We need the front cover of a humanoid robot's trunk. Its datum is midway between the hip joints: x forward, y left, z up.

- Two frame plates have outer faces at y = ±120, each with M3 threads at (x, z) = (56, 125) and (40, 290).
- Behind the cover stands the battery: its strap and screws reach x = 118, its top z = 293. It comes out forwards. The strap's front lies at x = 115, from z = 232 to 272; it is 224 mm wide, with corners bent to a 6 mm outside radius.
- The pelvis plate's top is at z = 88. The back cover meets you at x = 0.
- Arms turn about y at x = 0, z = 365; bracket and harness need 39 mm radius. The neck turns about z at x = y = 0 and needs 36 mm.
- With the head facing ahead and fully down, the chin comes to x = 58, z = 410. Fully down is 45°; the chin is 168 mm wide there, and the neck turns it up to 70° either way.
- A shirt hangs at x = 127 and y = ±134; its shoulders lie at z = 417.

Only knocks load it. Three a year.

The battery and the chin shape the front. Up to z = 295 the cover stays 124 mm deep, which leaves 4 mm inside its 2 mm wall in front of the strap's screws. At the strap's two corners a 6 mm bend leaves practically nothing inside the cover's own rounded corners, and a printed cover would rub there or not seat. The strap's designer is therefore asked for an outside bend radius of 11 mm, which leaves nearly 2 mm. Above the battery it slopes back to x = 51 at z = 400, so the lowered chin passes in front of it. The top closes at z = 412 with a 12 mm rounded edge. If the head turned aside while fully down, the chin would be 2 mm too low and strike the top. The designer of the neck's control is therefore asked to hold the tilt to 25° whenever the head is turned more than 2°; the chin then passes at z = 419.6, over 7 mm above the cover and over 2 mm above the shirt. The cover is drawn to suit both changes.

It is 260 mm wide and stays inside the shirt all round. The lower edge is at z = 92, 4 mm above the pelvis plate. Half-round cut-outs make up openings of 80 mm at each shoulder and 76 mm at the neck, once the back cover is on.

Four 10 mm bosses stand on the frame plates and take M3 screws from the sides. With those out, the cover pulls straight forward and uncovers the battery. At three a year it is printed in PA12 powder rather than moulded.

CAD program (FreeCAD, mm):

```python
"""Chest cover."""

import math

import FreeCAD as App
import Part
from FreeCAD import Vector

SHOULDER_Z = 365
NECK_Z = 470
X, Y, Z = Vector(1, 0, 0), Vector(0, 1, 0), Vector(0, 0, 1)
CLEAR = {3: 3.4}
PELVIS_HALF = 112
CHEST_T, CHEST_TOP = 8, 408
TORSO_COVER_SCREWS = [(56, 125), (40, 290)]  # x, z
WALL = 2
SEAM = 0.2
BOSS_D, BOSS_FLOOR, BOSS_WELL = 10, 3, 6.4
TORSO_ROWS = [(92, 124, 130), (295, 124, 130), (340, 108, 130), (376, 66, 130), (400, 51, 130)]  # z, front, half width
TORSO_N = 7
TORSO_EDGE, SHOULDER_HOLE, NECK_HOLE = 12, 80, 76


def spline(points, start, end):
    """A smooth cubic curve through the points, one unit of parameter apart, with these end derivatives."""
    last = len(points) - 1
    factors, slopes = [0], [start]
    for i in range(1, last):
        factor = 1 / (4 - factors[-1])
        slopes.append(((points[i + 1] - points[i - 1]) * 3 - slopes[-1]) * factor)
        factors.append(factor)
    slopes.append(end)
    for i in range(last - 1, 0, -1):
        slopes[i] = slopes[i] - slopes[i + 1] * factors[i]
    poles = [points[0], points[0] + start * (1 / 3)]
    for i in range(1, last):
        bend = (points[i + 1] - points[i]) * 6 - slopes[i] * 4 - slopes[i + 1] * 2
        poles.append(points[i] - bend * (1 / 6))
    poles += [points[-1] - end * (1 / 3), points[-1]]
    curve = Part.BSplineCurve()
    curve.buildFromPolesMultsKnots(poles, [4] + [1] * (last - 1) + [4], [float(i) for i in range(last + 1)], False, 3)
    return curve


def section(z, front, half, mid, foot):
    """The outline across Z, shaped about x = mid and closed at x = foot; n = 2 is an ellipse, 6 nearly square."""
    fine = []
    for k in range(401):
        t = k * math.pi / 400
        x = mid + (front - mid) * (math.sin(t) ** (2 / TORSO_N) if 0 < k < 400 else 0)
        y = -half * math.copysign(abs(math.cos(t)) ** (2 / TORSO_N), math.cos(t))
        fine.append(Vector(x, y, z))
    run = [0]
    for a, b in zip(fine, fine[1:]):
        run.append(run[-1] + a.distanceToPoint(b))
    points = [fine[0]]
    for k in range(1, 14):
        s = run[-1] * k / 14
        i = max(j for j, r in enumerate(run) if r <= s)
        points.append(fine[i] + (fine[i + 1] - fine[i]) * ((s - run[i]) / (run[i + 1] - run[i])))
    points.append(fine[-1])
    way = X * (run[-1] / 14)
    curve = spline(points, way, way * -1)
    # the sides are straight here, so the ends can slide along them
    first, last = Vector(foot, -half, z), Vector(foot, half, z)
    curve.setPole(1, first)
    curve.setPole(curve.NbPoles, last)
    return Part.Wire([curve.toShape(), Part.makeLine(last, first)])


def closed_end(row, depth):
    """Rows from the full section to the tip of a flat end with an edge of that radius."""
    z, front, half = row
    out = []
    for angle in range(90, 5, -12):
        along, f = math.cos(math.radians(angle)), math.sin(math.radians(angle))
        edge = depth * (1 - f)
        out.append((z + depth * along, front - edge, half - edge))
    return out


def evenly(rows):
    """Rows at even steps, on curves that pass through the given ones and never overshoot them."""
    steps = [math.hypot(b[0] - a[0], max(abs(v - u) for u, v in zip(a[1:], b[1:]))) for a, b in zip(rows, rows[1:])]
    rates = [[(v - u) / h for u, v in zip(a, b)] for a, b, h in zip(rows, rows[1:], steps)]
    slopes = [rates[0]]
    for a, b in zip(rates, rates[1:]):
        slopes.append([2 * p * q / (p + q) if p * q > 0 else 0 for p, q in zip(a, b)])
    slopes.append(rates[-1])
    out, count = [], min(max(round(2 * sum(steps) / min(steps)), 8), 30)
    for i in range(count):
        s, k = i * sum(steps) / (count - 1), 0
        while k < len(steps) - 1 and s > steps[k]:
            s, k = s - steps[k], k + 1
        t, h = s / steps[k], steps[k]
        out.append([(1 + 2 * t) * (1 - t) ** 2 * a + t * (1 - t) ** 2 * h * p + t * t * (3 - 2 * t) * b + t * t * (t - 1) * h * q
                    for a, b, p, q in zip(rows[k], rows[k + 1], slopes[k], slopes[k + 1])])
    return out


def facing(rows, wall=0):
    """The front half of an upright cover, or with wall the room inside it, which reaches just past the seam."""
    rows = evenly(rows)
    mid, foot = SEAM, SEAM
    if wall:
        pairs = [(rows[max(k - 1, 0)], rows[min(k + 1, len(rows) - 1)]) for k in range(len(rows))]
        rows = [[r[0], r[1] - wall * math.hypot(1, (b[1] - a[1]) / (b[0] - a[0])), r[2] - wall] for r, (a, b) in zip(rows, pairs)]
        rows[0][0] -= 0.2
        mid, foot = SEAM - 1, SEAM - 0.02
    body, end = [Part.makeLoft([section(*r, mid, foot) for r in run], True, False, False, 8)
                 for run in (rows, closed_end(rows[-1], TORSO_EDGE - wall))]
    return body.fuse(end)


# screw bosses that stand on the chest sides
bosses, cuts = [], []
for way in (1, -1):
    out = Y * way
    for x, z in TORSO_COVER_SCREWS:
        foot = Vector(x, way * (PELVIS_HALF + CHEST_T), z)
        bosses.append(Part.makeCylinder(BOSS_D / 2, 20, foot, out))
        cuts.append(Part.makeCylinder(CLEAR[3] / 2, BOSS_FLOOR + 2, foot - out, out))
        cuts.append(Part.makeCylinder(BOSS_WELL / 2, 20, foot + out * BOSS_FLOOR, out))

cuts.append(Part.makeCylinder(SHOULDER_HOLE / 2, 400, Vector(0, 200, SHOULDER_Z), Y * -1))
cuts.append(Part.makeCylinder(NECK_HOLE / 2, NECK_Z - CHEST_TOP, Vector(0, 0, NECK_Z), Z * -1))

room = facing(TORSO_ROWS, WALL).cut(bosses)
cover = facing(TORSO_ROWS).cut(room)
for tool in cuts:
    cover = cover.cut(tool)

result = cover
Part.show(result)
```
